- Job: guard six motor cables, 10 to 18 mm thick, where they enter and leave a steel pipe in a robot's base. The bundle twists ±170° and rubs on the mouth.
- Pipe, measured inward from its end face: bore 96 mm; a groove 98 mm in diameter from 40 to 46 mm; 2 mm chamfers on the end's inner and outer edges.
- One end of the pipe, with the liner fitted, is pushed through a lip seal for a 110 mm shaft. The liner must not catch on the seal's lip.
- Leave at least 85 mm clear for the cables.
- It goes in by hand without tools and must stay in when cables are pulled through.
- Surroundings: dry inside the pipe, some oil mist.
- Needed: 3,000 a year, the same piece at both ends.

Cables that twist need a smooth, slippery edge, so the liner is moulded in acetal and its mouth is rounded to 6 mm. The bore narrows only to 88 mm.

A barb 97 mm in diameter holds it. The barb squeezes 0.5 mm a side through the 96 mm bore. It then springs out behind the groove's edge with 0.3 mm of end play. Its back is square, so cables that drag the liner outward don't wedge it free. An 8 mm taper ahead of the barb leads it in.

A closed ring is too stiff to push in by hand. At 1% strain and 2,800 MPa, its last 10 mm, 35 mm² in section, carry a hoop force of about 1 kN. That presses on the bore with some 6 kN all round, and at a friction of 0.2 it takes over 1 kN to push. So the liner has eight slots, 2 mm wide and 44 mm long from the barb's end, which stop short of the rounded mouth. Each finger between them is a beam 36 mm long with a second moment of area of about 185 mm⁴, and 17 N at the barb bends it by 0.5 mm. The eight press on the bore with some 135 N. On the 12° taper, at the same friction, the push is 0.43 of that, so about 60 N sends the liner home. The strain stays under 0.5%, which acetal takes.

The rim is 104 mm across and 3.5 mm thick. A free lip is a millimetre or more smaller than its 110 mm shaft, and the rim's outer edge is square, so a rim of 109 mm catches the seal's lip. At 104 mm it passes inside the lip, leaves the pipe's outer chamfer to spread it, and still covers the inner chamfer, which is 100 mm across.

The body between barb and rim is thinner than both, so a straight-pull mould would trap it. Two side slides form the outside, and blades that draw out lengthwise past the barb form the slots. Walls stay near 3 to 4 mm, except at the corner under the rim, where the mouth's rounding alone leaves only 2.1 mm. A 1.5 mm chamfer, which the pipe's own chamfer clears, fills that corner and makes it at least 2.8 mm, so that the ring cools evenly.

The part in FreeCAD (millimetres):

```python
"""Pipe liner."""

import math

import FreeCAD as App
import Part
from FreeCAD import Vector

PIPE_BORE = 96
PIPE_CATCH = 40
SLOTS, SLOT_WIDTH, SLOT_FOOT = 8, 2, 6  # they part the barb into fingers, and end short of the rounded mouth
PIPE_SEAL_BORE = 110  # DIN 3760
MOUTH_RADIUS = 6


def pipe_liner_form():
    """A rounded mouth that snaps into each end of the cable pipe; its rim lies under z = 0."""
    r, rim, lip, end = PIPE_BORE / 2, PIPE_SEAL_BORE / 2 - 3, -3.5, PIPE_CATCH + 10  # the rim passes inside the seal's free lip
    barb = [(r - 1.2, end), (r + 0.5, PIPE_CATCH + 2), (r + 0.5, PIPE_CATCH + 0.3), (r - 0.2, PIPE_CATCH + 0.3)]
    outside = [*barb, (r - 0.2, 1.5), (r + 1.3, 0), (rim, 0), (rim, lip)]

    # The mouth's arc touches the tapered bore and the flat of the lip
    top, corner = Vector(r - 3.9, 0, end), Vector(r - 3.1, 0, lip)
    up, out = (top - corner).normalize(), Vector(1, 0, 0)
    reach = MOUTH_RADIUS / math.tan(up.getAngle(out) / 2)
    bore_end, lip_end = corner + up * reach, corner + out * reach
    centre = lip_end + Vector(0, 0, MOUTH_RADIUS)
    middle = centre + (corner - centre).normalize() * MOUTH_RADIUS

    sides = Part.makePolygon([bore_end, top, *[Vector(x, 0, z) for x, z in outside], lip_end])
    mouth = Part.Arc(lip_end, middle, bore_end).toShape()
    profile = Part.Face(Part.Wire(sides.Edges + [mouth]))
    return profile.revolve(Vector(0, 0, 0), Vector(0, 0, 1), 360)


def make_pipe_liner():
    slot = Part.makeBox(12, SLOT_WIDTH, PIPE_CATCH + 10, Vector(PIPE_BORE / 2 - 6, -SLOT_WIDTH / 2, SLOT_FOOT))
    slots = [slot.rotated(Vector(0, 0, 0), Vector(0, 0, 1), i * 360 / SLOTS) for i in range(SLOTS)]
    return pipe_liner_form().cut(slots)


result = make_pipe_liner()
Part.show(result)
```
